Design the block that holds rack and pinion together in a sausage stuffer's head. Datum: the rack's vertical axis, at the top of the steel beam on which the block stands.

- Rack: 29.4 mm round, in two bushes, 35 mm outside and 25 long, one above and one below the pinion.
- Pinion shaft: runs left to right, 26.75 in front, 70 up. The pinion is centred, 32 wide and 41.5 over its teeth. Left bush 35 x 25; right bush 42 x 25, fitted after the shaft, with M4 screws 26 above and below it.
- Beam bolts, M8 from below: 32.5 left and 57.5 right, 42 in front and 10 behind.
- Motor plate: on a face 70 to the right; M8 bolts 42 in front and 10 behind, 35 above and below the shaft.
- Switch plates on top: M4 at 34 left and right, 13 front and back.

Room: 60 left, 25 behind, 90 in front, 130 up. The pinion pushes up with 6.6 kN and forward with 2.4 kN. 2,000 a year.

Seen from the front, the job is a closed frame: two cross members guide the rack, and two webs carry the shaft. That shape is the same all the way through, so I saw it from a hollow extrusion in 6061-T6 and machine only faces and holes.

The frame is 115 wide and 125 high, and all four sides are 25 thick, the length of the bushes. The window of 65 x 75 leaves room round the pinion. The slice is 81 deep, from 58 in front of the rack to 23 behind it, which leaves 5.5 mm of metal behind the rack's bushes.

Seats that share an axis are bored in one set-up, so the bushes line up. The right seat is 42, so the 41.5 pinion passes through it with its shaft. M8 holes are 21 deep and M4 holes 13, since aluminium needs long threads.

CAD program (OpenSCAD, mm):

```openscad
// Gear support. A slice of hollow extrusion: two cross members guide the rack, and two webs carry the pinion shaft.

$fn = 96;
eps = 0.01;

RACK_FLAT = 11;
RACK_MODULE = 2.5;
PINION_TEETH = 14;
PINION_SHIFT = 0.3;
SUPPORT_X0 = -45;
SUPPORT_X1 = 70;
SUPPORT_FRONT = -58;
SUPPORT_BACK = 23;
SUPPORT_H = 125;
WEB = 25;
WINDOW_R = 2;
SHAFT_H = 70;
SUPPORT_BOLT_Y = [-42, 10];
PLATE_BOLT_RISE = 35;
M8_DEPTH = 21;
M4_DEPTH = 13;
BUSH_D = 35;
BIG_BUSH_D = 42;
BUSH_SCREW_R = 26;
SWITCH_SLOT_AT = [34, 13];
PINION_R = RACK_MODULE * PINION_TEETH / 2;
SHAFT_Y = -(RACK_FLAT - RACK_MODULE + PINION_R + PINION_SHIFT * RACK_MODULE);
SIDES = [-1, 1];
SUPPORT_BOLTS = [for (x = [SUPPORT_X0 + WEB / 2, SUPPORT_X1 - WEB / 2], y = SUPPORT_BOLT_Y) [x, y]];
PLATE_BOLTS = [for (y = SUPPORT_BOLT_Y, j = SIDES) [y - SHAFT_Y, j * PLATE_BOLT_RISE]];
BUSH_SCREWS = [for (j = SIDES) [0, j * BUSH_SCREW_R]];
SWITCH_BOLTS = [for (i = SIDES, j = SIDES) [i * SWITCH_SLOT_AT[0], j * SWITCH_SLOT_AT[1]]];

length = SUPPORT_X1 - SUPPORT_X0;
depth = SUPPORT_BACK - SUPPORT_FRONT;

module window() {
    offset(r = WINDOW_R) offset(delta = -WINDOW_R)
        square([length - 2 * WEB, SUPPORT_H - 2 * WEB], center = true);
}

module body() {
    translate([SUPPORT_X0 + length / 2, SUPPORT_BACK, SUPPORT_H / 2])
        rotate([90, 0, 0])
            linear_extrude(depth)
                difference() {
                    square([length, SUPPORT_H], center = true);
                    window();
                }
}

// Holes that go down from z = 0
module holes(points, d, h) {
    for (p = points)
        translate([p[0], p[1], -h])
            cylinder(d = d, h = h + eps);
}

module bottom() {
    for (p = SUPPORT_BOLTS)
        translate([p[0], p[1], -eps])
            cylinder(d = 8, h = M8_DEPTH + eps);
}

module side() {
    translate([SUPPORT_X1, SHAFT_Y, SHAFT_H])
        rotate([90, 0, 90]) {
            holes([[0, 0]], BUSH_D, length + eps);
            holes([[0, 0]], BIG_BUSH_D, WEB + eps);
            holes(PLATE_BOLTS, 8, M8_DEPTH);
            holes(BUSH_SCREWS, 4, M4_DEPTH);
        }
}

module top() {
    translate([0, 0, SUPPORT_H]) {
        holes([[0, 0]], BUSH_D, SUPPORT_H + eps);
        holes(SWITCH_BOLTS, 4, M4_DEPTH);
    }
}

difference() {
    body();
    bottom();
    side();
    top();
}
```
